The motor's pinion drives this gear, and the gear drives the next wheel of a micro servo. It is the fastest gear after the motor, at about 4,150 rpm, and runs free on a fixed 1.2 mm steel pin. Heights are from its underside.

- Motor pinion: 9 teeth, module 0.2, 20°, shift 0.5, centre 5.6 mm away, z -0.58 to 0.97. Ratio 47 to 9.
- Next wheel: 38 teeth, module 0.25, centre 6.0 mm away, z 1.15 to 2.35. Ratio 38 to 10.
- Next gear on the same pin: underside at z 2.6.
- Case deck: a 3 mm pad round the pin at z -0.08; from there to 3.25 mm radius the deck lies at z -0.33.
- A fixed neck of 1 mm radius stands 6.0 mm from the pin.

Torque is at most 5.9 mN m. Greased, 500,000 a year.

Tooth load on the large wheel is only 5.9 mN m / 4.42 mm = 1.3 N, and 5 N on the pinion, so a single PA6 moulding can be both wheel and pinion. One mould half forms both sets of teeth and the bore, which keeps them concentric at 4,150 rpm.

The wheel has 47 teeth of module 0.2 and a 0.9 mm face. At 9.62 mm across it passes the fixed neck by 0.19 mm. Above it, 10 teeth of module 0.25 reach z 2.52. They cover the whole face of the next wheel and stop 0.08 mm below the gear above. The bore is 1.25 mm, for 0.05 mm of play on the pin.

Three gates enter from below, in pockets 1.5 mm wide and 0.3 mm deep on a 2.5 mm radius. That places them over the lowered part of the deck. With the gear down on its pad there is 0.3 + 0.25 = 0.55 mm from a gate's face to the deck, enough for the stub. The pockets leave 0.6 mm of the wheel.

The part in CadQuery (millimetres):

```python
"""First gear."""

import math
import cadquery as cq

UPPER_SEAM = 16.5
SMALL_LEAD_IN = 0.15
MOTOR_CENTRES, CENTRES = 5.6, 6
STAGE_1 = (0.2, 9, 47, MOTOR_CENTRES)
STAGE_2 = (0.25, 10, 38, CENTRES)
PRESSURE_ANGLE, SHIFT = 20, 0.5  # the pinions' profile shift; each wheel's follows from its centres
TIP_RELIEF, TIP_CLEARANCE = 0.08, 0.2  # in modules: off the pinions' tips, and between the wheels' tips and the pinions' roots
MOULDED_BACKLASH = 0.05
END_PLAY, WHEEL_GAP, PAD_HIGH = 0.08, 0.25, 0.1
MOULDED_PLAY = 0.05
PIN_D = 1.2
GEAR_1_Z, GEAR_1_FACE = UPPER_SEAM + PAD_HIGH + END_PLAY, 0.9
GEAR_2_Z, GEAR_2_FACE = GEAR_1_Z + GEAR_1_FACE + WHEEL_GAP, 1.2
GEAR_3_Z = GEAR_2_Z + GEAR_2_FACE + WHEEL_GAP
GEAR_1_HIGH = GEAR_3_Z - END_PLAY - GEAR_1_Z
GATES = 3
GATE_R = 2.5
GATE_POCKET_D = 1.5
GATE_POCKET = 0.3


def polar(radius, angle):
    return radius * math.cos(angle), radius * math.sin(angle)


def pinion_tip(stage):
    module, teeth, _, _ = stage
    return round(module * (teeth + 2 + 2 * (SHIFT - TIP_RELIEF)), 2)


def wheel_tip(stage):
    module, teeth, _, centres = stage
    return round(2 * centres - module * (teeth + 2 * (SHIFT - 1.25 + TIP_CLEARANCE)), 2)


def wheel_shift(stage):
    module, pinion, wheel, centres = stage
    pressure = math.radians(PRESSURE_ANGLE)
    working = math.acos(module * (pinion + wheel) / 2 * math.cos(pressure) / centres)
    return round((math.tan(working) - working - math.tan(pressure) + pressure) * (pinion + wheel) / (2 * math.tan(pressure)) - SHIFT, 2)


def gear_outline(module, teeth, shift, tip_d, z, turn=0, backlash=0):
    """Involute teeth with round roots, at height z; the first tooth points along +x, turned by turn degrees."""
    pressure = math.radians(PRESSURE_ANGLE)
    pitch_r, tip_r = module * teeth / 2, tip_d / 2
    base_r, root_r = pitch_r * math.cos(pressure), pitch_r - module * (1.25 - shift)
    thickness = module * (math.pi / 2 + 2 * shift * math.tan(pressure)) - backlash

    def half_angle(radius):
        roll = math.acos(min(base_r / radius, 1))
        return thickness / (2 * pitch_r) + math.tan(pressure) - pressure - math.tan(roll) + roll

    foot_r = root_r + module * (0.25 if teeth < 17 else 0.5)
    radii = [foot_r + (tip_r - foot_r) * k / 4 for k in range(5)]
    pitch = 2 * math.pi / teeth
    outline = cq.Workplane("XY", origin=(0, 0, z)).moveTo(*polar(foot_r, math.radians(turn) - half_angle(foot_r)))
    for k in range(teeth):
        middle = k * pitch + math.radians(turn)
        rising = [polar(r, middle - half_angle(r)) for r in radii]
        falling = [polar(r, middle + half_angle(r)) for r in reversed(radii)]
        outline = (
            outline.spline(rising[1:], includeCurrent=True)
            .threePointArc(polar(tip_r, middle), falling[0])
            .spline(falling[1:], includeCurrent=True)
            .threePointArc(polar(root_r, middle + pitch / 2), polar(foot_r, middle + pitch - half_angle(foot_r)))
        )
    return outline.close()


def pinion_outline(stage, z, turn=0):
    return gear_outline(stage[0], stage[1], SHIFT, pinion_tip(stage), z, turn)


def wheel_outline(stage, backlash=MOULDED_BACKLASH):
    return gear_outline(stage[0], stage[2], wheel_shift(stage), wheel_tip(stage), 0, backlash=backlash)


def gate_pockets(radius):
    """Pockets in a wheel's underside for the vestiges of its gates."""
    pocket = cq.Solid.makeCone(GATE_POCKET_D / 2, GATE_POCKET_D / 2 - GATE_POCKET / 2, GATE_POCKET)
    return cq.Workplane("XY").polarArray(radius, 0, 360, GATES).eachpoint(lambda place: pocket.moved(place))


wheel = wheel_outline(STAGE_1).extrude(GEAR_1_FACE)
pinion = pinion_outline(STAGE_2, GEAR_1_FACE, 180 / STAGE_2[1]).extrude(GEAR_1_HIGH - GEAR_1_FACE)

gear = (
    wheel.union(pinion)
    .faces(">Z")
    .workplane(origin=(0, 0, 0))
    .hole(PIN_D + MOULDED_PLAY)
    .faces("<Z")
    .edges(cq.selectors.NearestToPointSelector((0, 0, 0)))
    .chamfer(SMALL_LEAD_IN)
    .cut(gate_pockets(GATE_R))
)

result = gear
```
